Trailing arm and open gear case for a robot's right drive wheel; a cover closes it at z 15.5. 200,000 a year.

Datum: pivot axis at the motor's face; x to the axle, u up, z outward, in mm. Seen from outside, the pivot is on the right.
- Motor on the pivot: 24.4 across, z 0 to −35.8, pilot 6.4, M3 holes at u ±8.5.
- Inner pivot bearing: bore 28.1, z −21.6 to −19.8. The cover carries the outer pivot journal, 8 across, z 20 to 22.5.
- Gear pins: 2 x 14 at x 15; 3 x 14 at x 34.2. Output gear at x 56.6, tip radius 18.2.
- Axle: 6 mm in two bushes 6 x 9 x 4. Tyre's middle plane z −9.5; hub face z −11.7; a hub ring of bore 14.4 surrounds the bearing.
- Loads: 20.6 N at the tyre, 0.8 N·m at the axle.
- Spring: 21 N rearward at x 0, u 27, z 13.5.
- After 27° of drop, push a switch plunger (tip then at x −10.6, u 21.2, z 1 to 3) at least 1 mm.
- Hair and dust.

One moulding holds motor, gears and axle, so the mould sets all the gear centres. Glass-filled PA6 keeps them stiff under load. The case is a tub with a 2 mm deck and 1.8 mm walls, open toward the cover, so a two-plate mould can make it. Above the switch lug the cover's half of the mould must form the outer wall, and a wall drafted like the rest would lean 0.12 mm over it, an undercut. So the wall there leans the other way: it is 0.24 mm thicker at the lug, fading to nothing at the rim. The screw bosses taper toward the cover, and near the deck whole ones would poke up to 0.1 mm out of the wall's bulges round them. That would leave a waist at z 6, an undercut of 0.05 mm, so they are trimmed flush with the bulges. The wheel end has a radius of 20.6 mm, which leaves 0.6 mm round the output gear.

A sleeve round the motor serves as the inner pivot journal, 27.9 mm across in the 28.1 mm bearing. The motor then stays on the axis and does not swing.

The bushes are centred at z −9.5 and 0. The inner one lies in the tyre's middle plane, so the wheel load does not overhang. Their boss is 13.2 mm across and runs inside the hub's ring as a barrier to hair.

The horn is 4 mm thick and about 9 mm wide at its root. The spring bends it with 21 × 13 = 273 N·mm, or 5 MPa. A second lug, 27° further forward, presses the switch by about 2 mm at full drop.

The model, in build123d:

```python
"""Right wheel arm. The left arm is drawn with y up and mirrored at the end, so in the result y points down: u = -y."""

import math
from build123d import *

DRAFT, WALL, THIN = 0.6, 2.0, 1.8
LEAN = math.tan(math.radians(DRAFT))
TIGHT = 0.1  # interference of a moulded press seat; a knurl, flat or shoulder takes the load
LEAD_IN = 0.4  # chamfer at the mouth of a seat, and on what goes into it
LARGE, MEDIUM, SMALL = 2.9, 2.6, 2.2  # thread-forming screws
PILOT = {LARGE: 2.3, MEDIUM: 2.05, SMALL: 1.75}
BOSS = {LARGE: 6.0, MEDIUM: 5.6, SMALL: 4.8}
GEAR_ROOM = 15.5
FIRST_Z = 2.6
SECOND_Z = 6
MOTOR_PINION = (0.5, 12, 0.3)
WHEEL_GEARS = [(0.5, 48, -0.3), (0.6, 14, 0.3), (0.6, 50, -0.3), (0.8, 12, 0.3), (0.8, 44, -0.3)]
MOTOR_HOLES = [(0, 8.5), (0, -8.5)]
MOTOR_PILOT, BOSS_SPIGOT = 6.4, (3.6, 0.8)  # the boss on a motor's face; the spigots that place a cover
ARM_DROP = 27
HORN = 27
HORN_W = 4
ARM_SCREWS = [(20.5, 15), (20.5, -15), (45, 17.8), (45, -17.8)]
DROP_LUG = 26.5
ADD = Mode.ADD
CUT = Mode.SUBTRACT


def polar(radius, angle, about=(0, 0)):
    return (about[0] + radius * math.cos(math.radians(angle)), about[1] + radius * math.sin(math.radians(angle)))


def bearing_of(a, b):
    """The direction from a to b, in degrees."""
    return math.degrees(math.atan2(b[1] - a[1], b[0] - a[0]))


def disc(d, at=(0, 0)):
    return Face(Wire.make_circle(d / 2, Plane(origin=(*at, 0))))


def shape(*corners, r=0):
    """A closed outline. A corner is (x, y) or (x, y, radius); ("arc", x, y) between two corners bends that side through the point."""
    edges, ends, n = [], [], len(corners)
    for k, c in enumerate(corners):
        before, after = corners[k - 1], corners[(k + 1) % n]
        if c[0] == "arc":
            ends.append(None)
            continue
        p, radius = Vector(c[:2]), c[2] if len(c) > 2 else r
        if radius and "arc" not in (before[0], after[0]):
            u, v = (Vector(before[:2]) - p).normalized(), (Vector(after[:2]) - p).normalized()
            half = math.acos(u.dot(v)) / 2
            ends.append((p + u * (radius / math.tan(half)), p + (u + v).normalized() * (radius / math.sin(half) - radius), p + v * (radius / math.tan(half))))
        else:
            ends.append((p, None, p))
    for k, end in enumerate(ends):
        if end is None:
            continue
        if end[1] is not None:
            edges.append(Edge.make_three_point_arc(*end))
        after = ends[(k + 1) % n]
        if after is None:
            edges.append(Edge.make_three_point_arc(end[2], corners[(k + 1) % n][1:], ends[(k + 2) % n][0]))
        elif (after[0] - end[2]).length > 1e-6:
            edges.append(Edge.make_line(end[2], after[0]))
    face = Face(Wire(edges))
    return face if face.normal_at().Z > 0 else -face


def hull(*circles, grow=0):
    """The outline of a belt laid anticlockwise round circles (centre, radius)."""
    n, corners = len(circles), []
    normal = [bearing_of(a, b) - math.degrees(math.acos((ra - rb) / math.dist(a, b))) for (a, ra), (b, rb) in zip(circles, (*circles[1:], circles[0]))]
    for k, (centre, radius) in enumerate(circles):
        start, sweep = normal[k - 1], (normal[k] - normal[k - 1]) % 360
        corners += [polar(radius + grow, start, centre), ("arc", *polar(radius + grow, start + sweep / 2, centre)), polar(radius + grow, start + sweep, centre)]
    return shape(*corners)


def prism(sketch, start, end, taper=DRAFT, on=Plane.XY):
    """The sketch, true at height start, run to height end and narrowing by the taper."""
    face = Pos(0, 0, start) * sketch
    solid = Solid.extrude(face, (0, 0, end - start))
    if taper:
        sides = [f for f in solid.faces() if abs(f.normal_at().Z) < 0.01]
        solid = solid.draft(sides, Plane(origin=(0, 0, start), z_dir=(0, 0, math.copysign(1, end - start))), taper)
    return on * solid


def pad(sketch, start, end, taper=DRAFT, on=Plane.XY, mode=ADD):
    """Extrudes a sketch, or a list of them, with draft."""
    add([prism(s, start, end, taper, on) for s in (sketch if isinstance(sketch, list) else [sketch])], mode=mode)


def pocket(sketch, start, end, taper=DRAFT, on=Plane.XY):
    pad(sketch, start, end, taper, on, CUT)


def posts(places, d, start, end, taper=DRAFT, on=Plane.XY):
    pad([disc(d, at) for at in places], start, end, taper, on)


def holes(places, d, start, end, taper=0, on=Plane.XY):
    pocket([disc(d, at) for at in places], start, end, taper, on)


def lathe(*profile, at=(0, 0), r=0):
    """A solid of revolution about Z from corners (radius, z)."""
    return Pos(*at) * Solid.revolve(Plane.XZ * shape(*profile, r=r), 360, Axis.Z)


def seats(places, d, mouth, floor, edge=LEAD_IN):
    """Bores that a pin, bush or bearing is pushed into, with a lead-in at the mouth."""
    throat = mouth + math.copysign(edge, floor - mouth)
    add([lathe((0, mouth), (d / 2 + edge, mouth), (d / 2, throat), (d / 2, floor), (0, floor), at=at) for at in places], mode=CUT)


def pitch_distance(a, b):
    return a[0] * (a[1] + b[1]) / 2


def shafts(gears):
    """Where the two cluster gears and the output stand, from the motor."""
    first = pitch_distance(MOTOR_PINION, gears[0])
    second = first + pitch_distance(*gears[1:3])
    return first, second, second + pitch_distance(*gears[3:5])


ARM = shafts(WHEEL_GEARS)[2]


def gear_tub(outline, gears, screws, pin, motor_screw=3):
    """The half of a gearbox that carries the motor: deck, wall, screw bosses and the blind seats of the two gear pins, which the cover shuts in."""
    first, second, _ = shafts(gears)
    pad(outline(0), GEAR_ROOM, 0)
    pocket(outline(-THIN), GEAR_ROOM, WALL)
    middle = prism(outline(-1), GEAR_ROOM, 0)  # its sides run inside the wall
    for at in screws:  # a bulge outside the wall and a boss inside it, each tapered for its own half of the mould
        add(prism(disc(BOSS[SMALL] + 0.4, at), GEAR_ROOM, 0) - middle)
        add(prism(disc(BOSS[SMALL] + 2 * LEAN * (GEAR_ROOM - 1), at), 1, GEAR_ROOM) & middle)
    holes(screws, PILOT[SMALL], GEAR_ROOM, GEAR_ROOM - 12, DRAFT)
    posts(screws, BOSS_SPIGOT[0], GEAR_ROOM, GEAR_ROOM + BOSS_SPIGOT[1], 15)
    holes(screws, PILOT[SMALL], GEAR_ROOM, GEAR_ROOM + BOSS_SPIGOT[1])
    posts([(first, 0)], 4.4, WALL, FIRST_Z - 0.1, 0)
    posts([(second, 0)], pin + 2.4, WALL, SECOND_Z - 0.1)
    seats([(first, 0)], 2.05, FIRST_Z - 0.1, 0.7)
    seats([(second, 0)], pin + 0.05, SECOND_Z - 0.1, 2.8)
    seats([(0, 0)], MOTOR_PILOT + 0.1, 0, WALL)
    holes(MOTOR_HOLES, motor_screw + 0.2, 0, WALL)


ARM_R = (15, 20.6)
AXLE_D = 6
BUSH = (9, -11.5, WALL)
BUSH_LENGTH = 4


def arm_outline(grow):
    return hull(((0, 0), ARM_R[0]), ((ARM, 0), ARM_R[1]), grow=grow)


def make_left_arm():
    with BuildPart() as arm:
        gear_tub(arm_outline, WHEEL_GEARS, ARM_SCREWS, 3)
        # The sleeve round the motor is the inner pivot
        add(lathe((12.4, 0), (14.7, 0), (14.4, -19.4), (13.95, -19.4), (13.9, -22.4), (12.7, -22.4)))
        posts([(ARM, 0)], BUSH[0] + 4.2, 0, BUSH[1])
        holes([(ARM, 0)], AXLE_D + 1.4, BUSH[1], BUSH[2], DRAFT)
        for mouth, way in ((BUSH[1], 1), (BUSH[2], -1)):
            seats([(ARM, 0)], BUSH[0] - TIGHT, mouth, mouth + way * BUSH_LENGTH)
        # The horn that the spring pulls
        pad(shape((-4.5, 13.6), (4.5, 14), (3.5, HORN), ("arc", 0, HORN + 3.5), (-3.5, HORN)), GEAR_ROOM, GEAR_ROOM - HORN_W)
        holes([(0, HORN)], 2.5, GEAR_ROOM - HORN_W, GEAR_ROOM)
        # The lug that presses the drop switch over the last fifth of the drop
        lug = Rot(0, 0, ARM_DROP) * shape((-2.6, 14), (2.6, 14), (2, DROP_LUG), (-2, DROP_LUG))
        pad(lug, HORN_W, 0)
        # Above the lug the cover's half of the mould forms the wall, so there it leans inward to the rim
        add(prism(disc(2 * (ARM_R[0] + LEAN * (GEAR_ROOM - HORN_W))), HORN_W, GEAR_ROOM) & prism(lug, HORN_W, GEAR_ROOM, 0))
    return arm.part


piece = make_left_arm()
about = Plane.XZ

with BuildPart() as other:
    add(piece)
    mirror(about=about, mode=Mode.REPLACE)

result = other.part
```
